- Pressure barrel of a knee damper, 400 bar. Datum: the end face of the valve body's skirt, which the barrel seats against; distances along the axis.
- Valve body, above: M30 × 1 thread up to 7.5 mm, a 30.2 mm relief up to 9.5 mm, then a cone that leads into a 28 mm sealing bore from 11 to 15.2 mm. There a step to 26 mm stops the O-ring; the deck is at 16 mm. Seals: O-ring 25.5 × 1.5 with a 1 mm back-up ring.
- Piston: for a 24 mm bore, 40.3 mm of stroke. Its bumper lands on the rod bushing 39.4 mm below the datum.
- Rod: 14 mm. Bushing 23.6 × 5.5 mm, pressed; U-cup 14 × 22 × 5 mm; wiper 18 × 1.8 mm.
- At full bend the rod's end block comes within 56 mm of the datum.
- Frame walls stand 38 mm apart.
- 3,000 a year.

The barrel is turned from 7075 in one piece, with a floor at its lower end, so only the top joint has to hold pressure. Hard anodising, 25 µm thick, protects the bore from the piston.

The main wall is 4 mm, for 143 MPa of hoop stress at 400 bar. The thinnest wall with pressure on one side only is the land under the back-up ring: 27.96 mm outside, 24 mm inside, about 265 MPa. Yield is about 500 MPa.

Pressure inside the 28 mm seal pulls on the thread with 40 × π/4 × (28² − 14²) = 18.5 kN. The 5.5 mm of thread takes that at about 75 MPa in shear.

Bushing and U-cup go in from above and sit on steps in the bore, so pressure pushes them home. The bushing is a little smaller than the bore and passes through it. The nose ends 55.6 mm below the datum, with two flats 30 mm apart for a spanner.

CAD program (CadQuery, mm):

```python
"""Cylinder. Its z runs up the damper's axis from the centre of the upper pin; the datum, the skirt's end face, lies at z = -70 (SKIRT_Z)."""

import math
import cadquery as cq


def sin(degrees):
    return math.sin(math.radians(degrees))


def cos(degrees):
    return math.cos(math.radians(degrees))


FLEXION = 125
LEVER, LEVER_ANGLE = 24, 40
PIN_X, PIN_Z = LEVER * cos(LEVER_ANGLE), LEVER * sin(LEVER_ANGLE)
PIVOT_Z = -157  # lower damper pivot, from the knee axis
DAMPER_L = math.hypot(PIN_X, PIN_Z - PIVOT_Z)
STROKE = DAMPER_L - math.hypot(LEVER * cos(LEVER_ANGLE - FLEXION), LEVER * sin(LEVER_ANGLE - FLEXION) - PIVOT_Z)
BORE = 24
ROD_D = 14
BARREL_D = 32
DECK_Z = -54
SKIRT_Z = -70
BARREL_M = 30
GLAND_D = 28
GLAND_LEAD = 1.5
SKIRT_RELIEF = (30.2, DECK_Z - 8.5, DECK_Z - 6.5)
BACKUP_BORE = 25.6
BACKUP_Z = DECK_Z - 3.9
BUMPER_T = 2
SHOULDER_Z = -107.4  # the rod's shoulder with the knee straight
FLOOR_Z = SHOULDER_Z - BUMPER_T
BLOCK_H = 14
WIPER_D, WIPER_T, WIPER_LIP, NOSE_FLATS = 18, 1.8, 0.5, (30, 4)
NOSE_Z = STROKE - DAMPER_L + BLOCK_H / 2 + WIPER_LIP
BUSHING_D = 23.6
BUSHING_L = 5.5
SEAL_D = 22
SEAL_GROOVE = 6
SEAL_R = 0.5
ROD_WAY = ROD_D + 0.2
SEAL_Z = FLOOR_Z - BUSHING_L - SEAL_GROOVE
CYLINDER_TOP = DECK_Z - 0.1  # the skirt seats on the barrel's shoulder
RING_LEAD = [(BACKUP_BORE - 0.64, CYLINDER_TOP), (BACKUP_BORE, CYLINDER_TOP - 1)]  # 18 degrees, to ISO 3601-2; its edges are drawn sharp, and are to be rounded in turning
CYLINDER_HEAD = [(BACKUP_BORE, BACKUP_Z), (GLAND_D - 0.04, BACKUP_Z), (GLAND_D - 0.04, SKIRT_RELIEF[1] + 1), (BARREL_M, SKIRT_RELIEF[1]),
                 (BARREL_M, SKIRT_Z), (BARREL_D, SKIRT_Z)]
CYLINDER_NOSE = [(BARREL_D - 1, NOSE_Z), (BARREL_D, NOSE_Z + 0.5)]
CYLINDER_BORE = [(BORE + 0.55, CYLINDER_TOP), (BORE, CYLINDER_TOP - 1), (BORE, FLOOR_Z), (BUSHING_D, FLOOR_Z), (BUSHING_D, FLOOR_Z - BUSHING_L), (SEAL_D + 1, FLOOR_Z - BUSHING_L),
                 (SEAL_D, FLOOR_Z - BUSHING_L - GLAND_LEAD), (SEAL_D, SEAL_Z + SEAL_R)]
BARREL_RELIEF = (28.6, SKIRT_Z, SKIRT_Z + 2)


def half(outline):
    """The half section of a turned piece."""
    return [(d / 2, z) for d, z in outline]


across, height = NOSE_FLATS
relief_d, relief_z0, relief_z1 = BARREL_RELIEF

# turned body: down the bore, round the seal groove's corner, and up the outside
cylinder = (
    cq.Workplane("XZ")
    .polyline(half(CYLINDER_BORE))
    .threePointArc(
        (SEAL_D / 2 - SEAL_R + SEAL_R * cos(45), SEAL_Z + SEAL_R - SEAL_R * sin(45)),
        (SEAL_D / 2 - SEAL_R, SEAL_Z),
    )
    .polyline(
        half([(ROD_WAY, SEAL_Z), (ROD_WAY, NOSE_Z), *CYLINDER_NOSE, *reversed(CYLINDER_HEAD), *reversed(RING_LEAD)]),
        includeCurrent=True,
    )
    .close()
    .revolve(360, (0, 0), (0, 1))
)

# thread relief
relief = (
    cq.Workplane("XY", origin=(0, 0, relief_z0))
    .circle(BARREL_D)
    .circle(relief_d / 2)
    .extrude(relief_z1 - relief_z0)
)

# wiper seat and wrench flats in the nose
nose = cq.Workplane("XY", origin=(0, 0, NOSE_Z))
wiper = nose.circle(WIPER_D / 2).extrude(WIPER_T)
flats = (
    cq.Workplane("XY", origin=(0, 0, NOSE_Z))
    .rarray(1, across + BARREL_D, 1, 2)
    .rect(2 * BARREL_D, BARREL_D)
    .extrude(height)
)

result = cylinder.cut(relief).cut(wiper).cut(flats)
```
